We need 200 a year of the support under the right end of a tray. The tray carries four capacitors and a transformer in an outdoor cabinet, at most 10 kg in all, shared evenly by its two ends. On the road it also sees 1 g sideways.

All positions are in mm from the middle of the cabinet's lower front edge: x right, y back, z up.

- The side wall's inner face is at x = 348.5. It has M6 × 12 weld studs at y = 60 and 290, z = 69, each with a foot 7.5 across.
- The tray's flat end rests at z = 53. It reaches x = 330 and spans y = 91 to 264. The tray's turned-down edges stop at x = 309.
- Its M6 bolts come from above at x = 320, y = 125 and 245. With the tray in place, no hand gets underneath.

The floor's top is at z = 1.5, the front frame's inner face at y = 1.5, and above z = 89 another bracket begins at y = 315. The air is damp at times.

An angle makes a shelf on the wall. The shelf is 37.5 mm wide and its top is at z = 53. It starts at x = 311, so the tray laps it by 19 mm while the tray's turned-down edges pass 2 mm clear.

Half the load is 49 N. If the tray sags, it acts on the shelf's edge, 35.5 mm from the upright leg, so along 280 mm of 2 mm sheet the bend sees 49 × 35.5 / (280 × 2² / 6) = 9 MPa. That leaves plenty for bumps on the road.

The length follows from the studs. They stand in front of and behind the tray, so their nuts stay in reach; the angle runs from y = 30 to 310 to take them both. Its 32 mm leg has 8 mm holes, which pass the studs' 7.5 mm feet and let it lie flat on the wall.

Two 8.7 mm holes in the shelf take pressed-in M6 nuts, because nobody can hold a nut under the tray.

Galvanised sheet resists the damp air without paint. It is laser-cut, tumbled and bent once.

The model, in OpenSCAD:

```openscad
// Right bearer.

$fn = 96;

SKIN = 1.5;
PLATE = 2;
STUD_HOLE = 8;  // passes the flange of an M6 weld stud
CLINCH_HOLE_M6 = 8.7;
BODY_W = 700;
WALL_X = BODY_W / 2 - SKIN;
TRAY_Z = 55;
TRAY_BOLTS = [for (y = [125, 245]) [320, y]];
BEARER_X = 311;
BEARER_Y = [30, 310];
BEARER_LEG = 32;
BEARER_STUD_Y = [60, 290];
BEARER_STUD_Z = 69;

eps = 0.1;

z = TRAY_Z - 2 * PLATE;
front = BEARER_Y[0];
back = BEARER_Y[1];

function arc(c, r, from, to, steps = $fn / 4) =
    [for (i = [0 : steps]) let (a = from + (to - from) * i / steps) c + r * [cos(a), sin(a)]];

// Section of a sheet folded up at its right end, with its outer corner at [x, y]; inside bend radius t.
module folded(t, x0, x, y, leg) {
    bend = [x - 2 * t, y + 2 * t];
    polygon(concat(
        [[x0, y]],
        arc(bend, 2 * t, -90, 0),
        [[x, y + leg], [x - t, y + leg]],
        arc(bend, t, 0, -90),
        [[x0, y + t]]
    ));
}

module bearer() {
    difference() {
        translate([0, back, 0])
            rotate([90, 0, 0])
                linear_extrude(back - front)
                    folded(PLATE, BEARER_X, WALL_X, z, BEARER_LEG);

        for (p = TRAY_BOLTS)
            translate([p[0], p[1], z - eps])
                cylinder(d = CLINCH_HOLE_M6, h = PLATE + 2 * eps);

        for (y = BEARER_STUD_Y)
            translate([WALL_X - PLATE - eps, y, BEARER_STUD_Z])
                rotate([0, 90, 0])
                    cylinder(d = STUD_HOLE, h = PLATE + 2 * eps);
    }
}

bearer();
```
